- A glowing red flag that lets car drivers see a low delivery robot behind parked cars.
- Datum: the top of its rod, on the rod's axis.
- Rod: an upright tube, 8 mm in outside diameter.
- Lamp: a red LED stick, 5 mm across, stands out of the rod and ends 106 mm above the datum. It must be inside the flag and light it.
- Size: at least 10,000 mm² seen from the side.
- Load: gusts of 20 m/s, and shaking as the robot crosses kerbs. It sits on a long thin rod, so weight matters.
- Rain must not collect in it.
- 250 a year.

The flag has to pass light and enclose a lamp, so it is a hollow shell in translucent resin. Printing makes it in one piece, with no seam across the glowing face and no mould to pay for.

It is 78 mm long, about 190 mm high and 15 mm thick, slanted like a flag in the wind. Its side view has about 11,000 mm². The large faces are 1.5 mm thick to let light through and save weight, and the rim is 2.5 mm. Edges are rounded to 5 mm, which thins the wall to about 0.7 mm along them; that is the shell's weak spot.

The bottom 25 mm stays solid round an 8.2 mm bore that is bonded to the rod. The hollow starts at the rod's top, so the lamp stands free inside it. A 3 mm hole in the lower edge, beside the rod, drains any water. In a 20 m/s gust the flag catches about 3.3 N.

The part in CadQuery (millimetres):

```python
"""Flag. The origin is on the rod's axis at the flag's lower end, 25 below the rod's top. ROD_Z and FLAG_Z are heights above the ground."""

import cadquery as cq

ROD_D = 8
ROD_Z = (545, 1012)
FLAG_Z = 987
FLAG_T = 15
FLAG_OUTLINE = [(8, 0), (8, 148, 18), (-70, 200, 12), (-70, 52, 25), (-8, 15, 10), (-8, 0)]
WALL_T = 1.5

rod_depth = ROD_Z[1] - FLAG_Z

flag = (
    cq.Workplane("XZ", origin=(0, FLAG_T / 2, 0))
    .polyline([c[:2] for c in FLAG_OUTLINE])
    .close()
    .extrude(FLAG_T)
)
for x, z, radius in (c for c in FLAG_OUTLINE if len(c) > 2):
    flag = flag.edges("|Y").edges(cq.selectors.NearestToPointSelector((x, 0, z))).fillet(radius)

# hollow round the lamp
hollow = (
    flag.faces("<Y")
    .wires()
    .toPending()
    .offset2D(-2.5)
    .extrude(-(FLAG_T - 2 * WALL_T), combine=False)
    .translate((0, WALL_T, 0))
    .cut(cq.Workplane("XY").box(200, 50, rod_depth, centered=(True, True, False)))
)

rod_hole = cq.Workplane("XY").circle((ROD_D + 0.2) / 2).extrude(rod_depth)
drain = cq.Workplane("XY").center(-20, 0).circle(3 / 2).extrude(30)

result = (
    flag.edges("not (|Y or <Z)")
    .fillet(5)
    .cut(rod_hole)
    .cut(hollow)
    .cut(drain)
)
```
